Design the housing for the emergency stop of a wearable exoskeleton. It sits on the flat left wing of the hip belt, 5 mm ABS, where the free hand can slap the button downward with 200 N.

The belt has four 5.5 mm holes. Take the midpoint of the lower pair as datum: they lie 11 above and 11 below it. The upper pair lies 46 above it, 23 to each side. The belt's upper edge lies 71.5 above it behind the button, and rises to 78 further back. The switch needs a 16 mm panel hole, faces up, reaches 21 mm below the panel's top and has a nut 19 mm across flats. Its head is 24 mm wide and stands 13 mm above the panel. Its 6 mm lead comes along the belt from behind, through a grommet for a 10 mm hole in a 2 mm wall. Stay within 35 mm of the belt so that the hanging arm clears it. Two a year, used indoors.

A slap lands on the button's axis, 15 mm out from the belt, and tries to tip the box outward: 200 N x 15 mm = 3 Nm. Two ears at the box's sides take the upper screws. They stand 65 mm above the lower edge of the mounting tab, so together they hold only 3,000 / 65 = 46 N.

The roof under the button is 5 mm thick and the other walls are 2 mm, which suits the grommet. Ears and tab are 6 mm thick. Two triangular ribs tie the tab to the box's underside, and small slopes blend the ears into its sides. The back is open because the belt closes it, which also gives access to the switch's nut. The body is 30 mm deep.

Sintered nylon makes box, ears and ribs in one piece without a tool. The slap should be tried on a sample.

The roof stands 70 mm above the datum, so that the slap reaches the button. The button's top comes to 70 + 13 = 83 mm, 5 mm above the belt's highest edge. A roof 14 mm lower would leave it at 69 mm and the belt's edge, 3 mm behind its head, at 71.5 mm, so a flat hand would land on the belt first. The opening in the back ends at 65 mm, where the belt still closes it.

The model, in CadQuery:

```python
"""Stop box. Its origin is the brief's datum, on the belt's outer face; x points to the wearer's rear, y up and z out from the belt."""

import cadquery as cq

CLEAR = {3: 3.4, 4: 4.5, 5: 5.5, 6: 6.6, 8: 9}  # clearance holes
HIP_SEAT = 6
WAIST_BOLTS = ((34, 30), (34, 8))  # along the belt and up
BOX_HALF, BOX_FOOT, BOX_TOP, BOX_OUT, BOX_LEAD_AT = 15, 20, 70, 30, (29, 9)  # the stop button's box; heights are up from the datum, and the top lifts the button above the belt's edge
BOX_ROOF, BOX_EAR, BOX_EAR_W, BOX_TAB = 5, (23, 46), 16, -19
WAIST_UP = sum(up for _, up in WAIST_BOLTS) / 2
COVER_T = 2
STOP_GROMMET_D = 10

inner, (x, y) = BOX_HALF - COVER_T, BOX_EAR
BOX_FEET = [*((0, up - WAIST_UP) for _, up in WAIST_BOLTS), (-x, y), (x, y)]


def block(x0, x1, y0, y1, z0, z1):
    return cq.Workplane("XY", origin=(x0, y0, z0)).box(x1 - x0, y1 - y0, z1 - z0, centered=False)


case = (
    block(-BOX_HALF, BOX_HALF, BOX_FOOT, BOX_TOP, 0, BOX_OUT)
    .edges("|Z").fillet(2)
    .faces(">Z").edges().fillet(1.5)
)
tab = (
    block(-BOX_HALF, BOX_HALF, BOX_TAB, BOX_FOOT + 4, 0, HIP_SEAT)
    .edges("|Z").edges("<Y").fillet(8)
)
ears = cq.Workplane("XY", origin=(0, y, 0)).slot2D(2 * x + BOX_EAR_W, BOX_EAR_W).extrude(HIP_SEAT)
ear_welds = (
    cq.Workplane("XZ", origin=(0, y + BOX_EAR_W / 2, 0))  # x to the rear, y out from the belt, extruded downward
    .polyline([
        (BOX_HALF + 2.5, HIP_SEAT),
        (BOX_HALF, HIP_SEAT + 2.5),
        (-BOX_HALF, HIP_SEAT + 2.5),
        (-BOX_HALF - 2.5, HIP_SEAT),
    ])
    .close()
    .extrude(BOX_EAR_W)
)
rib = (
    cq.Workplane("YZ", origin=(BOX_HALF - 5, 0, 0))  # x up, y out from the belt, extruded to the rear
    .polyline([(BOX_TAB + 10, HIP_SEAT), (BOX_FOOT + 1, HIP_SEAT), (BOX_FOOT + 1, BOX_OUT - 6)])
    .close()
    .extrude(3)
)
case = case.union(tab).union(ears).union(ear_welds).union(rib).union(rib.mirror("YZ"))

cavity = block(-inner, inner, BOX_FOOT + COVER_T, BOX_TOP - BOX_ROOF, 0, BOX_OUT - COVER_T)
button = cq.Workplane("XZ", origin=(0, BOX_TOP + 1, BOX_OUT / 2)).circle(16.2 / 2).extrude(BOX_ROOF + 2)
lead = (
    cq.Workplane("YZ", origin=(BOX_HALF - COVER_T - 1, *BOX_LEAD_AT))
    .circle(STOP_GROMMET_D / 2)
    .extrude(COVER_T + 2)
)
bolts = cq.Workplane("XY").pushPoints(BOX_FEET).circle(CLEAR[5] / 2).extrude(HIP_SEAT)

result = case.cut(cavity).cut(button).cut(lead).cut(bolts)
```
